Two motors with throwing wheels tilt together in a ball launcher; this part joins them to the tilt pivot.

Datum: the tilt axis, with Z = 0 at the motors' mounting plane. X points rearward, Y up, and the wheels lie on the negative Z side.

- Motors: 63 mm across, centres at X -32, Y 87.5 and -66.5; 25 mm pilot, four M4 on a 48 mm circle.
- Pivot: a 10 mm spindle, with a 0.6 mm fillet under its head on the wheels' side.
- Toothed sector at Z = 0: two screws of 4.2 mm at 47 mm radius, at -2° and 22°; two pegs up to 3.9 mm thick at -22° and 42°.
- Stop: one M5 screw at 36 mm radius, -85°.
- Each shot: 300 N rearward at Z -57. The ball also forces the wheels apart, taken as 500 N until measured.
- Yearly need: 4,000.

The motors, the sector and the stop meet one plane, so a flat plate does the job: 5 mm S235, laser cut and zinc plated. The pivot and the small holes are drilled in a jig, since they set where the gear and the stop lie.

Both loads bend the plate, because the wheels overhang its middle by 54.5 mm. The recoil brings 16 N m to the pivot; if a strip only 40 mm high takes it, that is 98 MPa. The wheels' parting force brings 27 N m. Below the upper motor the plate is 96 mm wide, which gives about 68 MPa. Both suit mild steel.

The outline follows the motors 1 mm outside their cases, runs straight down the front and widens to the rear to carry the sector. The pivot hole is 10.1 mm, with a 0.6 mm chamfer on the wheels' side for the fillet under the spindle's head. The motors' pilots have 25.2 mm holes.

The part in FreeCAD (millimetres):

```python
"""Head plate. z = 0 is the right face, which carries the motors and the sector."""

import math
import FreeCAD as App
import Part
from FreeCAD import Vector

ELEVATION = (5, 45)
PLATE_T = 5
WHEEL_D = 110
WHEEL_GAP = 44
NIP = (-32, 10.5)
WHEELS = [Vector(NIP[0], NIP[1] + side * (WHEEL_D + WHEEL_GAP) / 2, 0) for side in (1, -1)]
PLATE_BACK = [Vector(54, 26, 0), Vector(56, -24, 0)]
SPINDLE_D = 10
SPINDLE_HEAD = dict(radius=10.5, rim=2, height=7, crown=4, fillet=0.6)
MOTOR_D = 63
MOTOR_PCD = 48
MOTOR_PILOT = 25
TILT_DRIVE_DIP = 15
SECTOR_R = 47
SECTOR_SCREW = 12
SECTOR_PEG = 32
PILOT_PLAY = 0.1
TILT_STOP_R = 36
TILT_SECTOR_TURN = (ELEVATION[1] - ELEVATION[0]) / 2
HEAD_SECTOR = App.Rotation(Vector(0, 0, 1), TILT_SECTOR_TURN - TILT_DRIVE_DIP + ELEVATION[0])
HEAD_STOP = App.Rotation(Vector(0, 0, 1), ELEVATION[0] - 90).multVec(Vector(TILT_STOP_R, 0, 0))


def polar(radius, angle):
    return Vector(radius * math.cos(math.radians(angle)), radius * math.sin(math.radians(angle)), 0)


def ring(diameter, count=4, start=45):
    return [polar(diameter / 2, start + 360 * k / count) for k in range(count)]


def hole(radius, at):
    return Part.makeCylinder(radius, PLATE_T + 2, at - Vector(0, 0, PLATE_T + 1))


SECTOR_SCREWS, SECTOR_PEGS = ([polar(SECTOR_R, s * angle) for s in (-1, 1)] for angle in (SECTOR_SCREW, SECTOR_PEG))

end, (top, bottom) = MOTOR_D / 2 + 1, WHEELS
top_left, top_right = top + Vector(-end, 0, 0), top + polar(end, 35)
bottom_left, bottom_right = bottom + Vector(-end, 0, 0), bottom + polar(end, -45)
face = Part.Face(Part.Wire([
    Part.Arc(top_left, top + Vector(0, end, 0), top_right).toShape(),
    *Part.makePolygon([top_right, *PLATE_BACK, bottom_right]).Edges,
    Part.Arc(bottom_right, bottom + Vector(0, -end, 0), bottom_left).toShape(),
    Part.makeLine(bottom_left, top_left),
]))
plate = face.extrude(Vector(0, 0, -PLATE_T))
corners = [e for e in plate.Edges if e.CenterOfMass.x > 50 and abs(e.CenterOfMass.z + PLATE_T / 2) < 1e-3]
plate = plate.makeFillet(15, corners)

holes = [hole((SPINDLE_D + PILOT_PLAY) / 2, Vector(0, 0, 0))]
for wheel in WHEELS:
    holes.append(hole(MOTOR_PILOT / 2 + 0.1, wheel))
    holes += [hole(2.25, wheel + at) for at in ring(MOTOR_PCD, start=0)]
for places, diameter in ((SECTOR_SCREWS, 4.5), (SECTOR_PEGS, 4.1)):
    holes += [hole(diameter / 2, HEAD_SECTOR.multVec(at)) for at in places]
holes.append(hole(2.75, HEAD_STOP))
plate = plate.cut(holes)

pivot = [e for e in plate.Edges if e.CenterOfMass.distanceToPoint(Vector(0, 0, -PLATE_T)) < 1e-3]
plate = plate.makeChamfer(SPINDLE_HEAD["fillet"], pivot)

result = plate
Part.show(result)
```
